We need 50,000 soft grips a year for the fixed handle of a hand rivet gun. Each covers a steel channel tang, 17 mm wide and 19 mm deep at the grip's mouth, narrowing to 14.5 x 14 mm at its end 115 mm further down; the web's outer corners have a 4.5 mm radius, and the free edges are barbed. The hand presses with up to 590 N and must not slide up towards the head. At the mouth, the other handle's grip comes to 33 mm from the tang's web when the tool snaps shut, and 10 mm must stay free for fingers. A spring clip that keeps the tool shut pinches the grip front to back between faces 21 mm apart, 90 mm below the mouth. Expect rain, oil and cold hands.

Holding on without glue or screws calls for something elastic, so the grip is injection moulded in TPE. The socket is 0.3 mm tight all round, and the tang's barbs bite into it. It is moulded over a long core; the tang's own taper lets the core draw out.

The grip is 119 mm long, with a 4 mm floor under the tang. Side walls are 2.4 to 2.7 mm thick, with 1° of draft from a seam along each side. Its inner edge lies 21.3 mm from the web at the mouth, which leaves over 11 mm for fingers. Near the clip it is about 21.4 mm deep, so the clip's faces squeeze it slightly.

A finger stop 11 mm high, 25.5 mm below the mouth, keeps the hand down. Chevron grooves across the back, 0.5 mm deep and 4.6 mm apart, help a wet hand; being shallow, they release from the mould easily.

The model, in FreeCAD:

```python
"""Body grip."""

from math import radians, sqrt, tan

import FreeCAD as App
import Part
from FreeCAD import Vector


def slope(angle):
    return tan(radians(angle))


class BODY:
    radius, width = 4.5, 25
    tang_width, tang_depth, taper = 17, 19, 1.25
    back, belly, stop = (4, 1.7, 1.3), (-21.3, -21, -19), -25.5


RUN_IN = 5
SIDE_TAPER = 0.6
GRIP_LENGTH, BACK_R, BELLY_R, END_R, MOUTH_R = 119, 6, 1.8, 7, 1
END_SLANT, BACK_SLANT, DRAFT, GRIP_WALL = 9, 4, 1, 2.4
GRIP_FLOOR, GRIP_TIGHT = 4, 0.3
STOP = [(-5.5, 0.3, 26, 8), (-3.5, 0.6, 24.5, 7), (-1.5, 1.4, 22, 6), (0.3, 2.2, 17, 5), (2, 2.8, 11.5, 4),
        (4.5, 3.3, 7, 3), (7.5, 3.7, 5, 2.2), (10, 4.2, 3.6, 1.6), (11, 5.5, 1, 0.4)]
FIRST_GROOVE, GROOVE_PITCH, GROOVE_WIDTH, GROOVE_DEPTH, GROOVE_WRAP, CHEVRON = 10.5, 4.6, 1.4, 0.5, 2.4, 1.2
SEAM_WIDTH, SEAM_HEIGHT = 0.5, 0.2
TANG = GRIP_LENGTH - GRIP_FLOOR


def rounded(*corners):
    """A closed wire through corners of (point, radius); those with a radius are square."""
    turns = []
    for i, (point, radius) in enumerate(corners):
        before = (corners[i - 1][0] - point).normalize() * radius
        after = (corners[(i + 1) % len(corners)][0] - point).normalize() * radius
        turns.append((point + before, point + (before + after) * (1 - 1 / sqrt(2)), point + after))
    edges = []
    for i, (point, radius) in enumerate(corners):
        edges.append(Part.LineSegment(turns[i - 1][2], turns[i][0]).toShape())
        if radius:
            edges.append(Part.Arc(*turns[i]).toShape())
    return Part.Wire(edges)


def plate(handle, *outline):
    """A plate right across the grip, from the (x, z) points of its lines and arcs."""
    edges = []
    for points in outline:
        points = [Vector(x, -handle.width, z) for x, z in points]
        curve = Part.Arc(*points) if len(points) == 3 else Part.LineSegment(*points)
        edges.append(curve.toShape())
    return Part.Face(Part.Wire(edges)).extrude(Vector(0, 2 * handle.width, 0))


def nearest_edge(shape, x, z):
    return min(shape.Edges, key=lambda edge: edge.CenterOfMass.distanceToPoint(Vector(x, 0, z)))


def long_edges(shape):
    """The edges that run along the grip, from belly to back."""
    return sorted([edge for edge in shape.Edges if edge.Length > TANG / 2], key=lambda edge: edge.CenterOfMass.x)


def tang(handle, z):
    """The tang's web, free edge and half width at z of the grip."""
    lean = z * slope(handle.taper)
    return lean, -handle.tang_depth - lean, handle.tang_width / 2 + (z - RUN_IN) * slope(SIDE_TAPER)


def back_line(handle, inset=0):
    """Three points on the arc of a grip's ribbed back, or that far inside it."""
    return [(x - inset, -GRIP_LENGTH * k / 2) for k, x in enumerate(handle.back)]


def back_at(handle, z):
    arc = Part.Arc(*[Vector(x, y, 0) for x, y in back_line(handle)]).toShape()
    return arc.valueAt(arc.getParameterByLength(-z / GRIP_LENGTH * arc.Length)).x


def grip_sides(handle, wall):
    """What lies between a grip's two sides, which taper with the tang and have draft from the seam."""
    sections = []
    for x, z in back_line(handle, BACK_R)[::2]:
        half = tang(handle, z)[2] + wall
        sections.append(rounded(*[(Vector(x + u, way * (half + u * slope(DRAFT)), z), 0)
                                  for u, way in ((30, -1), (30, 1), (-30, 1), (-30, -1))]))
    return Part.makeLoft(sections, True, True)


def socket(handle):
    """The room for the tang in a grip, tight all round."""
    radius = handle.radius - GRIP_TIGHT
    sections = []
    for z in (RUN_IN, GRIP_FLOOR - GRIP_LENGTH):
        web, edge, half = tang(handle, z)
        web, edge, half = web - GRIP_TIGHT, edge + GRIP_TIGHT, half - GRIP_TIGHT
        sections.append(rounded((Vector(web, -half, z), radius), (Vector(web, half, z), radius),
                                (Vector(edge, half, z), 0), (Vector(edge, -half, z), 0)))
    room = Part.makeLoft(sections, True, True)
    floor = min(room.Faces, key=lambda face: face.CenterOfMass.z)
    return room.makeFillet(END_R / 2, [min(floor.Edges, key=lambda edge: edge.CenterOfMass.x)])


def finger_stop(handle):
    sections = []
    for height, inset, length, radius in STOP:
        width = 2 * (tang(handle, handle.stop)[2] + GRIP_WALL - inset)
        sections.append(rounded(*[(Vector(height, y * width / 2, z * length / 2), radius)
                                  for y, z in ((1, -1), (1, 1), (-1, 1), (-1, -1))]))
    return Part.makeLoft(sections, True, False, False, 8)


handle = BODY

back, seam, end = back_line(handle), back_line(handle, BACK_R), -GRIP_LENGTH
top = [(handle.back[0], -BACK_R * slope(BACK_SLANT)), seam[0],
       (handle.belly[0], (handle.belly[0] - seam[0][0]) * slope(END_SLANT))]
bottom = [(handle.back[2], end + BACK_R * slope(END_SLANT)), seam[2],
          (handle.belly[2], end + (seam[2][0] - handle.belly[2]) * slope(DRAFT))]
grooves = [handle.stop + way * (FIRST_GROOVE + k * GROOVE_PITCH) for k in range(int(-end / GROOVE_PITCH)) for way in (1, -1)]

grip = plate(
    handle,
    (top[0], top[1]),
    (top[1], top[2]),
    (top[2], (handle.belly[1], end / 2), bottom[2]),
    (bottom[2], bottom[1]),
    (bottom[1], bottom[0]),
    (bottom[0], back[1], top[0]),
)
top_bend, bottom_bend, heel = [nearest_edge(grip, x, z) for x, z in (top[1], bottom[1], bottom[2])]
grip = grip.makeFillet(END_R, [top_bend, bottom_bend, heel])
grip = grip.common(grip_sides(handle, GRIP_WALL))
grip = grip.makeFillet(BACK_R, long_edges(grip)[-2:])
grip = grip.makeFillet(BELLY_R, long_edges(grip)[:2])
grip = grip.makeFillet(MOUTH_R, [nearest_edge(grip, *top[2])])

# chevron grooves across the back
chevrons = []
for z in [z for z in grooves if end + END_R < z < -GROOVE_PITCH]:
    vee = [(-12, z + CHEVRON), (0, z), (12, z + CHEVRON)]
    x = back_at(handle, z) - GROOVE_WRAP
    points = [Vector(x, y, v) for y, v in [(y, v - GROOVE_WIDTH) for y, v in vee] + vee[::-1]]
    chevron = Part.Face(Part.makePolygon(points + points[:1]))
    chevrons.append(chevron.extrude(Vector(2 * GROOVE_WRAP, 0, 0)))
grip = grip.cut(Part.makeCompound(chevrons).cut(grip.translated(Vector(-GROOVE_DEPTH, 0, 0))))

grip = grip.fuse(finger_stop(handle).translated(Vector(back_at(handle, handle.stop), 0, handle.stop)))

# the seam along each side
outer, inner = [back_line(handle, BACK_R + way * SEAM_WIDTH / 2) for way in (-1, 1)]
ridge = plate(handle, outer, (outer[2], inner[2]), inner[::-1], (inner[0], outer[0]))
ridge = ridge.common(Part.makeBox(30, 4 * handle.width, GRIP_LENGTH - 4 * MOUTH_R,
                                  Vector(-15, -2 * handle.width, end + 2 * MOUTH_R)))
ridge = ridge.common(grip_sides(handle, GRIP_WALL + SEAM_HEIGHT))
grip = grip.fuse(ridge).cut(socket(handle))

result = grip
Part.show(result)
```
